Wiring runs through the middle of a robot's wrist joint and has to be kept off a hollow motor shaft, bored 13 mm, that spins round it at up to 3,750 rpm; the part that does this turns with the joint's output and also carries a magnetic encoder disc. Measured from the output flange's face away from the motor, it is held in a 12 mm bore from 0 to 7 mm, steadied by a ball bearing of 12 mm bore from 84 to 88 mm, and gripped by the disc's 12 mm clamp hub, which ends at 102.4 mm. At most two 3 mm cores and a 3.2 mm cable lie in it, and an 8 × 3.2 mm plug must pass; it is loaded only by the wiring's drag, and 300 are needed a year.

All three supports have the same 12 mm bore, so a plain tube does the job. I grind it to 11.97 mm: it slides through bearing and clamp, and leaves room for adhesive in the flange. The shaft's bore then clears it by 0.5 mm all round.

The bore is 10.7 mm. The plug measures 8.6 mm across its corners and passes, and the three cables lie side by side with room to twist. That leaves a wall of 0.64 mm, for which I take drawn stainless 304: it is stiff at that thickness, doesn't rust in mist and hardly disturbs the magnetic disc.

It is sawn to 102.4 mm, flush with the clamp hub. Both ends are countersunk by 0.3 mm, because insulation is pulled over those edges during assembly.

CAD program (CadQuery, mm):

```python
"""Small wire tube."""

import cadquery as cq

front = 50
bearing_width = 5
gear_len = 28
flange_t = 5
stator_len = 18
brake_len = 14

PLATE_LIP = 1.5
WEB_LIP = 2
END_TURNS = 3
WIRE_TUBE_D = 11.97
WIRE_TUBE_BORE = 10.7
WIRE_TUBE_EDGE = 0.3
BOARD_T = 1.6
PILLAR = 7
ENCODER_T = 2
ENCODER_GAP = 1.3
ENCODER_HUB = 6

# along the joint's axis, from the output face inward
z_gear = front - gear_len
plate_t = bearing_width + PLATE_LIP
z_shoulder = z_gear - plate_t
z_stator = z_shoulder - END_TURNS - stator_len
z_web = z_stator - END_TURNS
z_pad = z_web - bearing_width - WEB_LIP
z_brake = z_pad - brake_len
z_board = z_brake - PILLAR
z_tube_end = z_board - BOARD_T - ENCODER_GAP - ENCODER_T - ENCODER_HUB

wire_tube_len = front + flange_t - z_tube_end

result = (
    cq.Workplane("XY")
    .circle(WIRE_TUBE_D / 2)
    .circle(WIRE_TUBE_BORE / 2)
    .extrude(wire_tube_len)
    .edges(cq.selectors.RadiusNthSelector(0))
    .chamfer(WIRE_TUBE_EDGE)
)
```
